The spinning core of a small four-pole induction motor is a 24 mm stack of these sheets, 2.4 million a year, with an aluminium cage cast through it afterwards. The stack turns inside a bore of 40.60 to 40.68 mm; it has to slide along an 8.00 mm ground shaft and then grip a knurled length of 8.08 to 8.18 mm, which passes on 0.04 Nm. Cast aluminium alloy conducts less than half as well as pure aluminium, so the cage needs as much section as the steel can spare.

A gap of about 0.3 mm to the stator sets the rim at 40 mm, held within 0.04 mm either way. The hole is 8.00 to 8.05 mm, so it passes the plain shaft and still bites on the smallest knurl by 0.03 mm.

Between them lie 22 slots that widen from 1.2 to 4 mm. With that taper the steel teeth stay 1.5 mm wide from root to tip, so no part of a tooth saturates first and the rest goes to aluminium. As 22 is not a multiple of four, the bars never face all four poles alike. The slots stop about 0.65 mm short of the rim; that closed bridge keeps the molten metal in and is still wider than the sheet is thick. The sheet is 0.5 mm M400-50A electrical steel, phosphated, with hole and rim punched in one stroke.

The part in FreeCAD (millimetres):

```python
"""Rotor lamination."""

import FreeCAD as App
import Part
from FreeCAD import Vector

LAMINA_T = 0.5
ROTOR_D = 40
BARS, BAR = 22, [(9.5, -0.6), (19.3, -2), (19.3, 2), (9.5, 0.6)]
BAR_INNER_R, BAR_OUTER_R = 0.5, 0.6
ROTOR_BORE = 8.02


def upright_edges(shape, x):
    """Edges along Z that stand at the given x."""
    return [
        e
        for e in shape.Edges
        if abs(e.tangentAt(e.FirstParameter).z) > 0.999
        and abs(e.CenterOfMass.x - x) < 1e-4
    ]


outline = Part.makePolygon([Vector(x, y, 0) for x, y in BAR + BAR[:1]])
bar = Part.Face(outline).extrude(Vector(0, 0, LAMINA_T))
bar = bar.makeFillet(BAR_INNER_R, upright_edges(bar, BAR[0][0]))
bar = bar.makeFillet(BAR_OUTER_R, upright_edges(bar, BAR[1][0]))

lamination = Part.makeCylinder(ROTOR_D / 2, LAMINA_T)
lamination = lamination.cut(Part.makeCylinder(ROTOR_BORE / 2, LAMINA_T))
lamination = lamination.cut(
    [bar.rotated(Vector(0, 0, 0), Vector(0, 0, 1), i * 360 / BARS) for i in range(BARS)]
)

result = lamination
Part.show(result)
```
